- Shields a quadcopter's flight controller from loose leads and fingers.
- Datum: the board's centre and upper face. The board is 36 mm square and 1.6 mm thick.
- Four M3 screws on a 30.5 mm square rise 13.3 mm above the board; 4 mm lock nuts go on top and clamp the stack.
- Keep 5 mm clear above the board.
- Plugs enter from the front and rear, a USB plug from the left.
- Video transmitter leads run down the right side, 20.9 mm from the centre.
- Power plugs stand 19.9 mm ahead of and behind the centre.
- Indoors and out, dry; 400 a year, no tooling.

Three sides must stay open for plugs, so this is a roof with one wall. I print it in PETG, which needs no mould and doesn't conduct. It is printed on its roof, so the wall and posts grow upward without supports.

The roof is 41 x 37 mm and 2 mm thick, which fits between the power plugs and inside the transmitter leads. The right-hand wall is 20 mm long and reaches 3.1 mm below the board's underside, which keeps the passing leads off the middle of the board's edge.

Four 6 mm posts stand on the board round the screws and carry the nuts' clamp straight down. They put the roof's top 7.8 mm above the board, with 5.8 mm free beneath it, and leave 1.5 mm of screw beyond the lock nuts. Their holes are 3.4 mm.

CAD program (FreeCAD, mm):

```python
"""Controller cover. Printed on its roof: z runs down from there. The left side stays open for the USB plug."""

import FreeCAD as App
import Part
from FreeCAD import Vector

M3_CLEAR = 3.2
STACK = 30.5
BOARD_T = 1.6
BOARD_W = 36
LOW_SPACER, HIGH_SPACER, STACK_SPACER_D = 3, 8, 6
POWER_H = LOW_SPACER
CONTROL_H = POWER_H + BOARD_T + HIGH_SPACER
COVER_H, COVER_WALL, SKIRT_H, SKIRT_L = 22, 2, 9.5, 20
STACK_HOLES = [(x * STACK / 2, y * STACK / 2) for x in (-1, 1) for y in (-1, 1)]

inside = BOARD_W + 1
length = inside + 2 * COVER_WALL
roof = Part.makeBox(length, inside, COVER_WALL, Vector(-length / 2, -inside / 2, 0))
roof = roof.makeFillet(3.5, [e for e in roof.Edges if e.BoundBox.ZLength > COVER_WALL / 2])
skirt = Part.makeBox(COVER_WALL, SKIRT_L, COVER_H - SKIRT_H, Vector(-length / 2, -SKIRT_L / 2, 0))
spacers = [
    Part.makeCylinder(STACK_SPACER_D / 2, COVER_H - CONTROL_H - BOARD_T, Vector(x, y, 0))
    for x, y in STACK_HOLES
]
holes = [
    Part.makeCylinder(M3_CLEAR / 2 + 0.1, COVER_H + 2, Vector(x, y, -1))
    for x, y in STACK_HOLES
]
cover = roof.multiFuse([skirt] + spacers).cut(holes).removeSplitter()

result = cover
Part.show(result)
```
